A small brushed motor drives a floor robot's gearbox through a right-angle gear pair, and we need the gear on the motor. Distances are along the motor's axis from the point where the two axes cross.

- Reduction 3:1. The mating wheel is nylon: 36 straight bevel teeth, module 0.5, 20 degrees, profile shift -0.3. Its teeth end at 0.72 of the full cone distance.
- The wheel's hub, 7.5 across, stands on the crossing point.
- Motor shaft: 2 mm, its end at 7 mm. The motor's nose is at 13.4 mm and mustn't be touched.
- 10,500 rpm; 3.7 mN m when stalled.
- The gear's depth on the shaft must come right without a gauge.
- 200,000 a year.

Three to one against 36 teeth means 12. On this cone they act like 12.6 teeth, which would be undercut without a profile shift of about 0.26, so I use +0.3. That also matches the wheel's -0.3.

Acetal runs well on the nylon wheel, and moulding gives finished teeth. The load is small: 3.7 mN m at a mean radius of 2.6 mm is 1.4 N.

The bore is blind, 1.95 mm for a press fit, and its floor is 1 mm thick. The shaft's end stops on that floor and so sets the mesh. Nearly 1 mm of plastic remains between the bore's end and the tooth roots. A 4.4 mm hub runs back to 12.9 mm, which lengthens the grip to 5.9 mm and leaves 0.5 mm to the motor's nose.

The part in CadQuery (millimetres):

```python
"""Motor pinion."""

import math
import cadquery as cq

FINE = 0.6  # draft of the hub; the bore is straight
MODULE, PRESSURE, BACKLASH, SHIFT = 0.5, 20, 0.1, 0.3
PINION = 12
WHEEL = 36
CENTRES = MODULE * (PINION + WHEEL) / 2
HUB = 4.4
MOTOR_BEVELS = (PINION, WHEEL, MODULE, 0.72)
SHAFT = 2
TIGHT = SHAFT - 0.05
BORE_FLOOR = 1  # of a blind bore, on which a pressed shaft stops
FIRST = (2 * CENTRES, 0)
MOTOR_X = 39
MOTOR_BOSS_H = 1.6
MOTOR_SHAFT_L = 8


def lean(height, draft=FINE):
    """How far a drafted face leans over that height."""
    return abs(height) * math.tan(math.radians(draft))


def polar(r, angle):
    return r * math.cos(math.radians(angle)), r * math.sin(math.radians(angle))


def turned(*corners):
    """Revolves a profile of corners (r, z) about z."""
    return cq.Workplane("XZ").polyline(corners).close().revolve(360, (0, 0, 0), (0, 1, 0))


def peg(d, z0, z1, draft=FINE):
    """A round boss, d across at z0, narrowing toward z1."""
    return turned((0, z0), (d / 2, z0), (d / 2 - lean(z1 - z0, draft), z1), (0, z1))


def bore(d, mouth, end, lead=0.3):
    """A pin hole from its mouth to its end, with a lead-in."""
    step = math.copysign(lead, end - mouth)
    return turned((0, mouth), (d / 2 + lead, mouth), (d / 2, mouth + step), (d / 2, end), (0, end))


def flank(teeth, shift, module=MODULE):
    """Radius and half angle of an involute tooth at its root, and at the start, middle and tip of its flank."""
    pitch, angle = module * teeth / 2, math.radians(PRESSURE)
    base, root, tip = pitch * math.cos(angle), pitch - module * (1.25 - shift), pitch + module * (1 + shift)
    half = (math.pi / 2 + 2 * shift * math.tan(angle) - BACKLASH / 2 / module) / teeth + math.tan(angle) - angle
    start = max(base, root + 0.05)
    points = [(r, math.degrees(half - math.tan(math.acos(base / r)) + math.acos(base / r))) for r in (start, (start + tip) / 2, tip)]
    return [(root, points[0][1]), *points]


def bevel_tip(teeth, mate, module, shift):
    """Radius and height of the tooth tips at the large end; the apex is at the origin and the gear lies below it."""
    cone, addendum = math.atan2(teeth, mate), module * (1 + shift)
    return module * teeth / 2 + addendum * math.cos(cone), addendum * math.sin(cone) - module * mate / 2


def bevel_gap(teeth, mate, module, small, shift):
    """The gap between two straight bevel teeth, on +x: the back cone's tooth gap, lofted toward the apex."""
    cone = math.atan2(teeth, mate)
    virtual = teeth / math.cos(cone)
    side = [polar(r, 180 / virtual - a) for r, a in flank(virtual, shift, module)]
    side = [(x - module * virtual / 2, y) for x, y in side]
    side.append((side[-1][0] + 0.3, side[-1][1] + 0.1))
    sections = []
    for share in (1.25, small - 0.12):
        plane = cq.Plane(
            origin=(share * module * teeth / 2, 0, -share * module * mate / 2),
            xDir=(math.cos(cone), 0, math.sin(cone)),
            normal=(-math.sin(cone), 0, math.cos(cone)),
        )
        left, right = ([(x * share, way * y * share) for x, y in side] for way in (1, -1))
        section = (
            cq.Workplane(plane)
            .moveTo(*left[0])
            .lineTo(*left[1])
            .threePointArc(left[2], left[3])
            .lineTo(*left[4])
            .lineTo(*right[4])
            .lineTo(*right[3])
            .threePointArc(right[2], right[1])
            .lineTo(*right[0])
            .close()
        )
        sections.append(section.val())
    return cq.Workplane(obj=cq.Solid.makeLoft(sections, True))


def bevel_gear(teeth, mate, module, small, shift):
    """A straight bevel gear with one tooth on +x."""
    r, z = bevel_tip(teeth, mate, module, shift)
    gear = turned((0, z), (r, z), (r * small, z * small), (0, z * small))
    gap = bevel_gap(teeth, mate, module, small, shift)
    for i in range(teeth):
        gear = gear.cut(gap.rotate((0, 0, 0), (0, 0, 1), (i + 0.5) * 360 / teeth))
    return gear


end = MOTOR_X - FIRST[0] - MOTOR_BOSS_H - 0.5
tip = MOTOR_X - FIRST[0] - MOTOR_SHAFT_L
back = bevel_tip(*MOTOR_BEVELS[:3], SHIFT)[1]
front = back * MOTOR_BEVELS[3]

result = (
    bevel_gear(*MOTOR_BEVELS, SHIFT)
    .union(peg(HUB, back, -end))
    .union(peg(3, front, BORE_FLOOR - tip, draft=0))
    .cut(bore(TIGHT, -end, -tip))
)
```
